A film reel turns on an overhung spindle in two ball bearings. One screw at the spindle's end clamps both inner rings against a shoulder. Your part passes that force from one ring to the other.

Measured from the inner face of the front ring, the rear ring's face lies at 84 mm. Between them the spindle is 25 mm in diameter. The inner rings are 32 mm across outside; beyond that are the seals, which must not be touched. The housing around has a 42 mm bore and stands still while your part turns with the spindle. The ends of that bore are the shoulders for the outer rings, also 84 mm apart.

Allow 10 kN of clamping force. The space is closed and dry, and nobody opens it for years. Quantity: 120 a year.

The force is purely axial, so a plain tube carries it: 30 mm outside, 26 inside, 84 long. Its section is 176 mm², which gives 10,000 / 176 = 57 MPa, far below yield for 304.

The outside stays 1 mm inside the ring's edge all round, clear of the seal, and 6 mm from the housing. The bore clears the spindle by 0.5 mm all round, so the tube slips on and locates nothing.

Only the length and the squareness of the ends matter. A tube shorter than the distance between the housing's shoulders would let the screw press on the balls, and a slanted end would tilt the rings. Make the length 0 to 0.05 mm more than that distance as measured. Stock tube is therefore faced on the lathe and passivated. Stainless needs no coating that could build up on those faces.

The model, in OpenSCAD:

```openscad
// Spindle spacer. Z runs along the spindle to the rear; the front ring's inner face lies at z = 4.

$fn = 96;

eps = 0.01;

inner_r = 13;
outer_r = 15;
z0 = 4;
z1 = 88;

// Takes the end screw's force from one inner ring to the other
translate([0, 0, z0])
    difference() {
        cylinder(r = outer_r, h = z1 - z0);
        translate([0, 0, -eps])
            cylinder(r = inner_r, h = z1 - z0 + 2 * eps);
    }
```
